The rear of a mobile robot rolls on a ball unit that is taller than the space under its base plate. This part carries the unit above an opening in that plate.
- Datum: the plate's top face, on the ball unit's vertical axis; x across the robot.
- The opening is 60 mm in diameter and runs out to the rear.
- Ball unit: 56 mm housing, with a flat top that must bear at z = 17 and whose edge is rounded to a 6.7 mm radius. An M8 stem, 25 mm long, rises from it and takes a washer and nut.
- The plate has M4 threads at (±49, ±13), reached from above. No screw head may hang below the plate.
- Upward load: 110 N, with the robot's payload at its rear edge.
- One a robot, 100 a year.

The load comes up in the middle of a gap and has to reach the plate on both sides, which makes a bridge. I fold a top-hat section from 3 mm aluminium 5052-H32: feet first, then legs.

The legs stand 60 mm apart inside, flush with the opening's edge, and clear the housing by 2 mm. The top's underside is at 17 mm, so the ball unit sets its own height by metal contact, without shims.

At 44 mm wide less the 9 mm stem hole, 35 mm is left at the weakest section: 110 x 60 / 4 / (35 x 3² / 6) = 31 MPa. That leaves plenty for jolts at floor joints.

The feet reach 24 mm outward, with two 4.5 mm holes each. All four screws go in from above, so no head can catch the floor.

The part in CadQuery (millimetres):

```python
"""Ball seat. It bridges the plate's opening, and the ball unit hangs under it.
It is drawn a quarter turn from the brief's datum: here y runs across the robot."""

import cadquery as cq

CLEAR = {2: 2.2, 2.5: 2.7, 3: 3.4, 4: 4.5, 5: 5.5, 8: 9}  # clearance holes by thread
CHASSIS_T, CHASSIS_R, CHASSIS_Z = 3, 4, 27
FLOOR_Z = CHASSIS_Z + CHASSIS_T
BALL_H = 47
BALL_STEM = 8
BALL_NOTCH = 60
SEAT_W = 44
SEAT_FOOT = 24
SEAT_SCREW = (13, 16)
SEAT_HALF, SEAT_H = BALL_NOTCH / 2 + CHASSIS_T, BALL_H + CHASSIS_T - FLOOR_Z


def top_hat(half, height, width, foot, screw, t, r):
    """A top-hat section that spans y, with two screw holes in each foot; the feet stand on z = 0."""
    outer = r + t
    return (
        cq.Workplane("YZ")
        .moveTo(0, height)
        .lineTo(half - outer, height)
        .tangentArcPoint((half, height - outer), relative=False)
        .lineTo(half, t + r)
        .tangentArcPoint((half + r, t), relative=False)
        .lineTo(half + foot, t)
        .lineTo(half + foot, 0)
        .lineTo(half + r, 0)
        .tangentArcPoint((half - t, outer), relative=False)
        .lineTo(half - t, height - outer)
        .tangentArcPoint((half - outer, height - t), relative=False)
        .lineTo(0, height - t)
        .close()
        .extrude(width / 2, both=True)
        .mirror("XZ", union=True)
        .faces(">Z")
        .workplane(origin=(0, 0, 0))
        .rarray(2 * screw[0], 2 * (half + screw[1]), 2, 2)
        .hole(CLEAR[4])
    )


seat = top_hat(SEAT_HALF, SEAT_H, SEAT_W, SEAT_FOOT, SEAT_SCREW, CHASSIS_T, CHASSIS_R)
seat = seat.faces(">Z").workplane(origin=(0, 0, 0)).hole(CLEAR[BALL_STEM])

result = seat
```
